Please design the ring that locks the front bearing of a servo motor into its flange. Take the front face of the bearing as datum.

The outer ring is 35 mm across and must be held against 169 N of axial load without play; the inner ring, 21.4 mm outside, turns and stays free. A circlip turns with it, 1 mm thick in front of the datum and 21.5 mm across its lugs. The shaft is 15 mm there and comes out through the middle, at up to 5000 r/min, with no seal.

Around the bearing the flange has a recess 47.4 mm across whose floor lies 2.6 mm behind the datum. Three M2.5 tapped holes in that floor lie on a 42 mm circle, 120° apart. Nothing, screw heads included, may stand more than 4.4 mm in front of the datum. The part is visible on the finished motor. We need 60,000 a year.

Only the outer ring may be touched, so the clamping face starts at 31.6 mm diameter and a dish 2.1 mm deep clears the turning circlip by 1.1 mm. The shaft hole is 15.8 mm, a gap of 0.4 mm all round.

A flat ring would bend between its three screws. The rim therefore reaches 2.3 mm back round the bearing, which makes it 3.9 mm thick at the screws. It stops 0.3 mm short of the recess floor, so the screw force goes into the bearing and not into the flange. At 0.25 N m each M2.5 screw pulls about 0.25 / (0.2 × 0.0025) = 500 N, 1500 N in all against 169 N.

The ring is die-cast in A380 with its holes, tapered both ways from the clamping plane, so it needs no machining. It is then tumbled and painted black. The boss stands 3.7 mm in front of the bearing, inside the 4.4 mm limit.

CAD program (OpenSCAD, mm):

```openscad
// Bearing retainer. It clamps the front bearing's outer ring on the flange's shoulder; its dish covers the circlip. z = 0 is its seat on the bearing's front face, and z points back into the motor.

$fn = 96;
eps = 0.01;

CORE_DRAFT = 3;
CLEAR = 2.9;  // M2.5
FRONT_BEARING = [15, 35, 11, 21.4];  // 6202, fixed
RETAINER_D = 47;
RETAINER_T = 1.6;
RETAINER_HOLE = 15.8;
BOSS_FOOT = 36.6;
BOSS_TOP = 31.5;
BOSS_H = 2.1;
BOSS_ROUND = 2;
DISH_FOOT = 31.6;
DISH_TOP = 27.5;
// the rim reaches back round the bearing, which stiffens it between the screws
SKIRT_H = 2.3;
SKIRT_BORE = FRONT_BEARING[1] + 0.4;
SKIRT_ROUND = 0.5;
RETAINER_CIRCLE = 42;
RETAINER_SCREW_ANGLE = 90;

top = -RETAINER_T - BOSS_H;
rim = RETAINER_T * tan(CORE_DRAFT);
lean = SKIRT_H * tan(CORE_DRAFT);

// Arc of radius r that rounds corner p on the way from a to b
function fillet(a, p, b, r) =
    let (u = (a - p) / norm(a - p),
         v = (b - p) / norm(b - p),
         half = acos(u * v) / 2,
         centre = p + (u + v) / norm(u + v) * r / sin(half),
         from = p + u * r / tan(half) - centre,
         start = atan2(from[1], from[0]),
         sweep = sign(cross(-u, v)) * (180 - 2 * half),
         steps = ceil($fn * abs(sweep) / 360))
    [for (i = [0:steps]) let (t = start + sweep * i / steps) centre + r * [cos(t), sin(t)]];

module section() {
    hole_dish = [RETAINER_HOLE / 2, -BOSS_H];
    dish_top = [DISH_TOP / 2, -BOSS_H];
    dish_foot = [DISH_FOOT / 2, 0];
    skirt_foot = [SKIRT_BORE / 2, 0];
    skirt_end = [SKIRT_BORE / 2 + lean, SKIRT_H];
    boss_foot = [BOSS_FOOT / 2, -RETAINER_T];
    boss_top = [BOSS_TOP / 2, top];
    hole_top = [RETAINER_HOLE / 2 + rim, top];

    polygon(concat(
        [hole_dish],
        fillet(hole_dish, dish_top, dish_foot, BOSS_ROUND),
        [dish_foot],
        fillet(dish_foot, skirt_foot, skirt_end, SKIRT_ROUND),
        [skirt_end,
         [RETAINER_D / 2 - lean, SKIRT_H],
         [RETAINER_D / 2, 0],
         [RETAINER_D / 2 - rim, -RETAINER_T],
         boss_foot],
        fillet(boss_foot, boss_top, hole_top, BOSS_ROUND),
        [hole_top]
    ));
}

// Screw hole, drafted both ways from z = 0
module screw_hole() {
    low = RETAINER_T + eps;
    high = SKIRT_H + eps;
    rotate_extrude()
        polygon([
            [0, -low],
            [CLEAR / 2 + low * tan(CORE_DRAFT), -low],
            [CLEAR / 2, 0],
            [CLEAR / 2 + high * tan(CORE_DRAFT), high],
            [0, high]
        ]);
}

module retainer() {
    difference() {
        rotate_extrude() section();
        for (k = [0:2])
            rotate(RETAINER_SCREW_ANGLE + 120 * k)
                translate([RETAINER_CIRCLE / 2, 0, 0])
                    screw_hole();
    }
}

retainer();
```
